- Endless track for one side of a 100 kg robot; 80 a year.
- Datum: sprocket axle, x toward the nose, z up, in mm. It runs round the sprocket (radius 82), return rollers at (234, 91) and (570, 91) (radius 40), idler at (822, 53) (68), and end road wheels at (694, −110) (68) and (147, −125) (53).
- Each wheel is two discs with a 36 mm gap between them. The track must not wander off them.
- A free-turning guide disc of radius 52 stands at (767, −42), beside the horns on the hull's side. Its rim comes to 14.7 mm from the track's centre plane.
- The sprocket has 12 pockets, 29.6 mm wide across the track, with their floor at radius 61.5. Along the track they are about 14 mm long near the floor and 22 mm at the rim.
- A ready-made endless cord band, 86 × 1.2 mm, takes the pull. It runs 5 mm outside the wheel faces.
- Pull: 322 N steady, 644 N peak.
- Mud, rubble, kerbs and wet grass. The hull's side is 50 mm from the track's centre plane.

The track must drive without slip, guide itself and grip soft ground. I press and cure it in natural rubber round the cord band; one mould serves both sides.

The belt is 90 mm wide and 10 thick, so the cords lie at the middle of its thickness. The cord band stands on one edge in the mould, and has 4 mm of rubber beyond its other edge. One row of 19 mm horns drives and guides. They are 29 mm wide at the root, which leaves 3.5 mm each way between the discs. At the guide disc it leaves only 0.2 mm toward the hull, so a horn that strays that way runs against the disc, which turns with it. They narrow to 20 at the tip, so a pocket catches a horn up to 4.8 mm off centre.

The loop is 2,259 mm long on the cords and carries 50 horns at 45.2 mm. The sprocket's pitch is 45.6. Over the four or five pockets in mesh the difference adds up to 1.7 mm, inside the roughly 3 mm of play on each side of a horn.

A cleat 6 mm high lies straight across the belt over each horn, so the belt between them stays thin enough to bend.

CAD program (CadQuery, mm):

```python
"""Track. X along the hull toward the tail, Y up from the ground, Z across; cleats outside, one row of drive horns inside.

The sprocket's axle lies at X = 399, Y = 194: the brief's x is 399 - X, and its z is Y - 194.
"""

import cadquery as cq
from math import acos, asin, atan2, cos, degrees, hypot, pi, radians, sin


def polar(r, angle, centre=(0, 0)):
    return (centre[0] + r * cos(radians(angle)), centre[1] + r * sin(radians(angle)))


TRACK_W = 90
BELT_T = 10
CLEAT_H = 6
HORN_H = 19
HORN_W, HORN_TIP_W = 29, 20
CORD_T, CORD_W = 1.2, 86
LARGE_R, SMALL_R, ROLLER_R, SPROCKET_R, SPROCKET_TEETH = 68, 53, 40, 82, 12
IDLER, SPROCKET = (-423, 247), (399, 194)
ROLLER_POSTS, ROLLER_ARM_L = ((-171, 213), (165, 213)), 72
SWING_L = 100
STATION_PITCH = 175
STATIONS = [((-368, 152), LARGE_R)] + [((-179 + k * STATION_PITCH, 127), SMALL_R) for k in range(3)]


def swing_angle(pivot, r):
    """The slope at which a swing arm sets its wheel on the track."""
    return -degrees(asin((pivot[1] - CLEAT_H - BELT_T - r) / SWING_L))


def bearing_to(a, b):
    return degrees(atan2(b[1] - a[1], b[0] - a[0]))


def distance(a, b):
    return hypot(b[0] - a[0], b[1] - a[1])


ROAD_WHEELS = [polar(SWING_L, swing_angle(pivot, r), pivot) for pivot, r in STATIONS]
ROLLERS = [(x, z + ROLLER_ARM_L) for x, z in ROLLER_POSTS]
TRACK_WHEELS = [(SPROCKET, SPROCKET_R), (ROLLERS[1], ROLLER_R), (ROLLERS[0], ROLLER_R), (IDLER, LARGE_R), (ROAD_WHEELS[0], LARGE_R), (ROAD_WHEELS[3], SMALL_R)]


def track_wraps():
    """For each wheel that the track bends round: centre, radius, and the angles at which it runs on and off."""
    pairs = zip(TRACK_WHEELS, TRACK_WHEELS[1:] + TRACK_WHEELS[:1])
    leaves = [bearing_to(a, b) - degrees(acos((ra - rb) / distance(a, b))) for (a, ra), (b, rb) in pairs]
    return [(c, r, leaves[k - 1], leaves[k - 1] + (leaves[k] - leaves[k - 1]) % 360) for k, (c, r) in enumerate(TRACK_WHEELS)]


def track_stations():
    """Each horn's point on the track's inner face with its outward angle, evenly spaced along the cords."""
    wraps, runs = track_wraps(), []
    for (c, r, on, off), (c2, r2, _, _) in zip(wraps, wraps[1:] + wraps[:1]):
        runs += [(radians(off - on) * (r + BELT_T / 2), c, r, on, True), (distance(polar(r, off, c), polar(r2, off, c2)), c, r, off, False)]
    loop = sum(run[0] for run in runs)
    count = round(loop * SPROCKET_TEETH / (2 * pi * (SPROCKET_R + BELT_T / 2)))
    stations = []
    for k in range(count):
        s = (k + 0.3) * loop / count
        for length, c, r, angle, bent in runs:
            if s < length:
                angle += degrees(s / (r + BELT_T / 2)) * bent
                stations.append((polar(0 if bent else s, angle + 90, polar(r, angle, c)), angle))
                break
            s -= length
    return stations


def level(z):
    return cq.Workplane("XY", origin=(0, 0, z))


def track_loop(t):
    """The closed line that runs t outside the track's inner face, drawn at the track's low side."""
    loop = level(-TRACK_W / 2)
    for k, (c, r, on, off) in enumerate(track_wraps()):
        start, middle, end = [polar(r + t, a, c) for a in (on, (on + off) / 2, off)]
        loop = loop.lineTo(*start) if k else loop.moveTo(*start)
        loop = loop.threePointArc(middle, end)
    return loop.close()


def make_track_cords():
    inside = track_loop((BELT_T - CORD_T) / 2).extrude(CORD_W)
    return track_loop((BELT_T + CORD_T) / 2).extrude(CORD_W).cut(inside)


spots = [cq.Location(cq.Vector(*p), cq.Vector(0, 0, 1), angle) for p, angle in track_stations()]


def at_spots(body):
    return cq.Workplane("XY").pushPoints(spots).eachpoint(lambda spot: body.val().moved(spot))


horn = (
    cq.Workplane("YZ", origin=(2, 0, 0))
    .rect(16, HORN_W + 2 * (HORN_W - HORN_TIP_W) / HORN_H)
    .workplane(offset=-HORN_H - 2)
    .rect(8, HORN_TIP_W)
    .loft()
)
cleat = (
    level(-TRACK_W / 2)
    .polyline([(BELT_T - 2, -8.5), (BELT_T + CLEAT_H, -6), (BELT_T + CLEAT_H, 6), (BELT_T - 2, 8.5)])
    .close()
    .extrude(TRACK_W)
)

result = (
    track_loop(BELT_T)
    .extrude(TRACK_W)
    .union(at_spots(cleat))
    .cut(track_loop(0).extrude(TRACK_W))
    .union(at_spots(horn))
    .cut(make_track_cords())
)
```
